A quarter-turn handle shuts a sheet-metal cabinet door; this is the cam on its spindle. Distances are from the spindle's axis. The cabinet's frame is 3 mm sheet, and its opening ends 30 mm away on one cabinet and 35 mm on another; the cabinet's side wall is 77 mm away. With the door shut, the cam's outer face lies on the back of the frame.

The foam seal holds the door 2 mm proud until the cam pulls it in, with about 3 N m at the handle. One door is hinged left, the other right, and I want one cam for both. The spindle ends in an 8 mm square, 4.7 mm long, with an M6 thread in its end. Outdoors, unpainted, 120 a year.

The cam must grip behind the frame when turned one way, and pass through the opening when turned the other. It reaches 60 mm from the spindle, so it overlaps the frame by 25 or 30 mm and clears the side wall by 17. Its width is 26 mm and its tail 14 mm, both well inside the 30 mm edge once it's turned.

Pulling the door in by 2 mm needs a lead-in. The long edges are bevelled 2.5 mm deep at 20 degrees, so the cam slides under the frame rather than butting against it. Both edges have the bevel, and the same cam then serves doors of either hand.

It is 5 mm thick, 0.3 more than the square's length, so that the screw clamps the cam and not the spindle. The square hole is 8.1. An M6 head bears on a face only about 8.9 mm across, which laps the hole by 0.4 mm a side and would sink in, so a plain M6 washer, 12 mm across, must go under it: the hole's diagonal is 11.5. Stainless sheet is laser-cut, the bevels ground and the piece tumbled; paint would rub off where it slides.

CAD program (FreeCAD, mm):

```python
"""Latch cam."""

import math

import FreeCAD as App
import Part
from FreeCAD import Vector

BOTH = (-1, 1)
CAM_L = 60
CAM_W = 26
CAM_T = 5
CAM_RAMP, CAM_RAMP_ANGLE = 2.5, 20  # draws the door onto its seal

edge, run = CAM_W / 2, CAM_RAMP / math.tan(math.radians(CAM_RAMP_ANGLE))

cam = Part.makeBox(CAM_L + 14, CAM_W, CAM_T, Vector(-14, -edge, -CAM_T))
cam = cam.makeFillet(4, [e for e in cam.Edges if e.BoundBox.ZLength > CAM_T / 2])

# The ramp cutters run past the sides and ends of the cam
for side in BOTH:
    points = [
        Vector(-15, side * (edge - run), 0),
        Vector(-15, side * (edge + run), 0),
        Vector(-15, side * (edge + run), -2 * CAM_RAMP),
    ]
    profile = Part.Face(Part.makePolygon(points + points[:1]))
    cam = cam.cut(profile.extrude(Vector(CAM_L + 16, 0, 0)))

cam = cam.cut(Part.makeBox(8.1, 8.1, CAM_T + 2, Vector(-4.05, -4.05, -CAM_T - 1)))

result = cam.removeSplitter()
Part.show(result)
```
